When a soldering head's vertical slide overruns upward, this part must catch it 4 mm above home, before its guide block leaves the rail. Take the slide's top edge at home as zero height: the rail ends at 6 mm, and the slide occupies 13 to 23 mm ahead of the 10 mm aluminium plate on which the stop is mounted. A rubber bumper, 10 mm across and 3 mm thick, takes the blow of about 250 N, centred 18 mm ahead of the plate; a belt runs 14 mm to the left of the bumper's centre, and the yearly need is 400.

The bumper's face has to be at 4 mm, so the stop's underside lies at 7 mm, just above the rail's end. The block reaches 23 mm from the plate, enough to back the whole bumper.

At 250 N and 18 mm the root carries 4.5 N m. A section 22 mm wide and 8 mm high sees about 19 MPa in 6061-T6. The two M3 screws run lengthwise through it at mid-height, 12 mm apart. Tipping about the upper edge, 4 mm away, loads each with about 560 N, so the height matters more to the screws than to the block.

The 22 mm width leaves 3 mm to the belt. It is a plain milled block with 1 mm corners, left bare, and the self-adhesive bumper needs only its flat underside.

CAD program (CadQuery, mm):

```python
"""Z stop. Its origin lies on the plate's face, in line with the bumper's centre and at the block's mid-height,
11 mm above the slide's top edge at home; -Y points away from the plate."""

import cadquery as cq

CLEAR = {3: 3.4, 4: 4.5, 5: 5.5, 6: 6.6, 8: 9}
Z_STOP_SIZE = (22, 23, 8)
Z_STOP_SCREWS = [(-6, 0), (6, 0)]

width, reach, height = Z_STOP_SIZE
stop = (
    cq.Workplane("XY", origin=(0, -reach / 2, 0))
    .box(width, reach, height)
    .edges("|Z")
    .fillet(1)
    .faces(">Y")
    .workplane(origin=(0, 0, 0))
    .pushPoints(Z_STOP_SCREWS)
    .hole(CLEAR[3])
)

result = stop
```
